A servo arm is wanted, 600 a year, to drive the push link of a tilting plate. With the servo shaft as datum, it bolts to a flat 20 mm disc horn with four M3 threads on a 14 mm circle, round a centre screw whose head is 5.7 mm across, and at 34 mm out it holds a rubber grommet made for a 6 mm hole in 2 mm sheet, with an 8 mm rim. The servo stalls at 1.08 N m, and the arm swings in its own plane, down to 25 degrees below level. The top of the base lies 13 mm below the shaft, its edge runs 22.5 mm outside the shaft, and a notch in that edge lets the arm dip through.

The grommet settles the sheet at 2 mm, and a flat profile with six holes is a plain laser job. In 5052 aluminium the stall load is small: 32 N at the tip bends the section through the outer horn hole by 32 × 27 = 860 N mm, about 7 MPa.

The outline is two arcs joined by tangents. The hub's radius is 10.5 mm, which leaves 1.8 mm outside the horn holes and clears the base by 2.5 mm. Between hub and tip the arm needs the notch: at 25 degrees down its underside, which tapers by 9.3 degrees, lies 10.5 / cos 15.7° + 22.5 × tan 15.7° = 17 mm below the shaft at the base's edge. The tip passes outside that edge and reaches 34 × sin 25° + 5 = 19 mm below the shaft. The tip's radius is 5 mm, so 2 mm of metal surrounds the 6 mm hole and the grommet's rim is fully backed.

A 6.5 mm centre bore clears the horn's screw head, so the arm lies flat on the horn and the screw can be reached with the arm in place. Tumbling takes off the burrs that would cut the rubber.

CAD program (CadQuery, mm):

```python
"""Crank."""

import math
import cadquery as cq

M3_CLEAR = 3.4
SHEET = 2
HORN_PCD = 14
CRANK_L, CRANK_HUB_R, CRANK_TIP_R = 34, 10.5, 5
CRANK_BORE = 6.5
BUSH_HOLE = 6


def polar(radius, degrees):
    return radius * math.cos(math.radians(degrees)), radius * math.sin(math.radians(degrees))


tangent = math.degrees(math.acos((CRANK_HUB_R - CRANK_TIP_R) / CRANK_L))
(hub_x, hub_y), (tip_x, tip_y) = polar(CRANK_HUB_R, tangent), polar(CRANK_TIP_R, tangent)

crank = (
    cq.Workplane("XY")
    .moveTo(hub_x, hub_y)
    .threePointArc((-CRANK_HUB_R, 0), (hub_x, -hub_y))
    .lineTo(CRANK_L + tip_x, -tip_y)
    .threePointArc((CRANK_L + CRANK_TIP_R, 0), (CRANK_L + tip_x, tip_y))
    .close()
    .extrude(SHEET)
)
holes = (
    cq.Workplane("XY")
    .circle(CRANK_BORE / 2)  # clears the horn's centre screw
    .polarArray(HORN_PCD / 2, 0, 360, 4)  # 25T disc horn: four M3 on a 14 mm circle
    .circle(M3_CLEAR / 2)
    .pushPoints([(CRANK_L, 0)])
    .circle(BUSH_HOLE / 2)
    .extrude(SHEET)
)

result = crank.cut(holes)
```
